- This is the undriven side of a robot's knee fork. It ties a pivot pin to the fork's bridge.
- Datum: the pivot axis. The pin has a 6 mm pilot, a 13 mm flange on the inner face and an M4 screw from outside.
- Bridge: an edge 6 mm thick and 32 mm wide, its centre line 40 mm above the pivot. It has M3 threads at ±12 mm and pressed 2.5 mm dowels at ±7 mm, whose spacing scatters by up to 0.07 mm.
- A cover is screwed on from outside with two M2.5 screws, at ±10 mm, 23 mm above the pivot.
- A power lead is tied to the rear edge 28 mm up, then bends round below the pivot with its centre 13 mm from it.
- Load: 200 N at the pivot, up to 30 degrees off the line to the bridge.
- Quantity: 80 a year. Ears must be exchangeable without fitting.

All the interfaces lie in one plane, so a 3 mm plate of 6061-T6 does the job. It is cut by laser, and the mill then finishes the pivot bore, dowel hole and slot in one set-up, which keeps their positions true to each other.

Two round dowel holes wouldn't go over dowels that scatter by 0.07 mm. One is round; the other is a slot, 2.53 mm wide and 3.03 long, pointing at the first. Its flanks still take torque: 200 N x sin 30° x 40 mm = 4 N m, or 286 N on dowels 14 mm apart. The direct load brings the worse one to about 390 N. On 2.5 x 2.4 mm that is under 70 MPa.

The plate is 35 mm wide at the bridge and narrows to a nose of 8 mm radius. That seats the pin's flange and leaves the lead room to bend past. The tie can pass through the 11 x 25 mm window.

The part in FreeCAD (millimetres):

```python
"""Knee idler ear."""

import math
import FreeCAD as App
import Part
from FreeCAD import Vector

KNEE_BROW = 24
LEAD_IN = 0.3
PLATE, BRIDGE = 3, 6                                        # plates, and those that are tapped in their edges
IDLER = (6, 8.2, 13, 5)                                     # bearing 686: bore, between the rings, outside, width
DOWEL_D = 2.5
SLOT_W, SLOT_RUN = DOWEL_D + 0.03, 0.5                      # a dowel's slot: its width, and the way between the centres of its ends
KNEE_PINS = (-7, 7)
KNEE_BRIDGE = 37
KNEE_HOLE = 12
KNEE_SCREW = (10, 23)
X = Vector(1, 0, 0)
Z = Vector(0, 0, 1)
BOTH = (1, -1)


def outline(*corners):
    """A face through corners (u, v) or (u, v, radius)."""
    points, edges, ends = [Vector(c[0], c[1], 0) for c in corners], [], []
    for k, (p, c) in enumerate(zip(points, corners)):
        if len(c) < 3 or not c[2]:
            ends.append((p, None, p))
            continue
        a, b = (points[k - 1] - p).normalize(), (points[(k + 1) % len(points)] - p).normalize()
        half = math.acos(a.dot(b)) / 2
        run = c[2] / math.tan(half)
        ends.append((p + a * run, p + (a + b).normalize() * (c[2] / math.sin(half) - c[2]), p + b * run))
    for (start, middle, end), following in zip(ends, ends[1:] + ends[:1]):
        if middle is not None:
            edges.append(Part.Arc(start, middle, end).toShape())
        if (following[0] - end).Length > 1e-6:
            edges.append(Part.LineSegment(end, following[0]).toShape())
    return Part.Face(Part.Wire(edges))


def symmetric(*half):
    """The outline whose right half has these corners, from below upward."""
    return outline(*half, *[(-c[0], *c[1:]) for c in reversed(half) if c[0]])


def oblong(u0, u1, v0, v1, r=0):
    return outline((u0, v0, r), (u1, v0, r), (u1, v1, r), (u0, v1, r))


def round_end(half, v, r):
    """The corner that closes two flanks, from (+-half, v), in an arc of radius r about the origin."""
    lean = math.atan2(half, abs(v)) - math.asin(r / math.hypot(half, v))
    return (0, -math.copysign(r / math.sin(lean), v), r)


def turned(corners, angle=360):
    """A body of revolution about z through corners (radius, z)."""
    points = [Vector(0, -radius, z) for radius, z in corners]
    return Part.Face(Part.makePolygon(points + points[:1])).revolve(Vector(0, 0, 0), Z, angle)


CLEARANCE = {2.2: 2.5, 2.5: 2.9, 3: 3.4, 4: 4.5, 5: 5.5}


def hole_profile(d, depth):
    """Half the section of a hole with a lead-in at z = 0."""
    return [(0, 0), (d / 2 + LEAD_IN, 0), (d / 2, LEAD_IN), (d / 2, depth), (0, depth)]


def plain(d, points, depth):
    return [Part.makeCylinder(d / 2, depth, p) for p in points]


def reamed(d, points, depth):
    return [turned(hole_profile(d, depth)).translated(p) for p in points]


def dowel_slot(at, depth):
    """For the second of two fits that place a piece. It points at the first, so their distance may vary while its flanks take the torque."""
    half = hole_profile(SLOT_W, depth)[1:-1]
    points = [Vector(-SLOT_RUN / 2, -v, z) for v, z in half] + [Vector(-SLOT_RUN / 2, v, z) for v, z in reversed(half)]
    middle = Part.Face(Part.makePolygon(points + points[:1])).extrude(X * SLOT_RUN)
    right = turned(hole_profile(SLOT_W, depth), 180).translated(X * (SLOT_RUN / 2))
    left = right.rotated(Vector(0, 0, 0), Z, 180)
    return [middle.multiFuse([right, left]).removeSplitter().translated(at)]


def pair(u, v):
    return [Vector(s * u, v, 0) for s in BOTH]


def idler_hole(thick=PLATE):
    return reamed(IDLER[0], [Vector(0, 0, 0)], thick)


def flat(face, thick, *windows):
    """A plate on z = 0."""
    plate = face.extrude(Z * thick)
    for window in windows:
        plate = plate.cut(window.extrude(Z * thick))
    return plate


def dowel_holes(pins, v):
    """In a fork's plate, a hole and a slot for its bridge's two dowels."""
    first, second = [Vector(u, v, 0) for u in pins]
    return reamed(DOWEL_D, [first], PLATE) + dowel_slot(second, PLATE)


r = 8
holes = idler_hole()

top = KNEE_BRIDGE + BRIDGE + 0.7
p = flat(symmetric(round_end(17.5, KNEE_BROW, r), (17.5, KNEE_BROW), (17.5, top, 2)), PLATE, oblong(-5.5, 5.5, r + 1, KNEE_BRIDGE - 3, 4))

holes += plain(CLEARANCE[3], pair(KNEE_HOLE, KNEE_BRIDGE + BRIDGE / 2), PLATE)
holes += dowel_holes(KNEE_PINS, KNEE_BRIDGE + BRIDGE / 2)
holes += plain(2.5, pair(*KNEE_SCREW), PLATE)

result = p.cut(holes)
Part.show(result)
```
